- Closes a robot's shoulder from behind; light knocks only.
- Datum: the shoulder's centre; x toward the trunk, y backward, z up.
- It continues the front cover's surface: a ball of 65 mm radius that runs out toward the trunk to 57 mm at x = 52. The trunk's face is at x = 53.
- The arm's root plate turns about the y axis between y = 31 and 43. It hangs down, 60 mm wide round that axis and 48 mm at its foot, and swings from 10° toward the trunk to 130° outward.
- Bracket: rear face at y = 30, with 3.4 mm holes at x = 42, z = ±30. In line with them the front cover has posts from y = 22 forward, bored for 2.9 mm thread-forming screws, 19 mm long with 5.5 mm heads.
- One form for left and right shoulders; 80 a year.

The arm's plate needs a free slot between the two covers, so the lid begins at y = 44, 1 mm behind it. From there it follows the given ball with a 2.5 mm wall, which thins toward the trunk to 1.7 mm at the edge.

It can only be held across that slot. Two 9 mm posts reach forward to the bracket at y = 30. They stand on the trunk's side, where the plate never swings.

Each post has 2 mm of nylon under the screw's head and a 6 mm bore behind it for head and key. From there the 19 mm screw passes the bracket and bites 9 mm into the front cover, so the same two screws hold both covers.

The posts lie evenly above and below the middle. Turned half round about y, the lid therefore fits the other shoulder. It is sintered in PA12 and painted; a hollow shell with long posts needs no tool that way.

The part in CadQuery (millimetres):

```python
"""Shoulder lid."""

import math
import cadquery as cq

WALL = 2.5  # printed covers
SHOULDER_X = 204

ARMHOLE_X = (146, 151)
SHOULDER_ROLL_SEAT = cq.Plane(origin=(0, 24, 0), xDir=(1, 0, 0), normal=(0, 1, 0))
CAP_R, CAP_SLOT, CAP_POSTS = 65, (30.5, 44), [(42, -30), (42, 30)]


def shoulder_egg(less=0):
    """A ball about the shoulder's centre that runs out toward the trunk."""
    r, end = CAP_R - less, SHOULDER_X - ARMHOLE_X[1] - 1 + less
    return (
        cq.Workplane("XY")
        .moveTo(-r, 0)
        .threePointArc((-r * math.sqrt(0.5), r * math.sqrt(0.5)), (0, r))
        .tangentArcPoint((end, r - 8), relative=False)
        .lineTo(end, 0)
        .close()
        .revolve(360, (0, 0, 0), (1, 0, 0))
    )


def cap_rods(d, a, b):
    """Round rods on the cap's post axes, from y = a to y = b."""
    return cq.Workplane("XZ", origin=(0, a, 0)).pushPoints(CAP_POSTS).circle(d / 2).extrude(a - b)


def cap_posts(a, b):
    return cap_rods(9, a, b).intersect(shoulder_egg(WALL / 2))


# Closes the ball from behind
y = SHOULDER_ROLL_SEAT.origin.y + 6
behind = (
    cq.Workplane("XY")
    .box(180, 90 - CAP_SLOT[1], 180, centered=(True, False, True))
    .translate((0, CAP_SLOT[1], 0))
)
lid = (
    shoulder_egg()
    .cut(shoulder_egg(WALL))
    .intersect(behind)
    .union(cap_posts(y, 70))
    .cut(cap_rods(3.4, y, y + 40))
    .cut(cap_rods(6, y + 2, y + 40))
)

result = lid
```
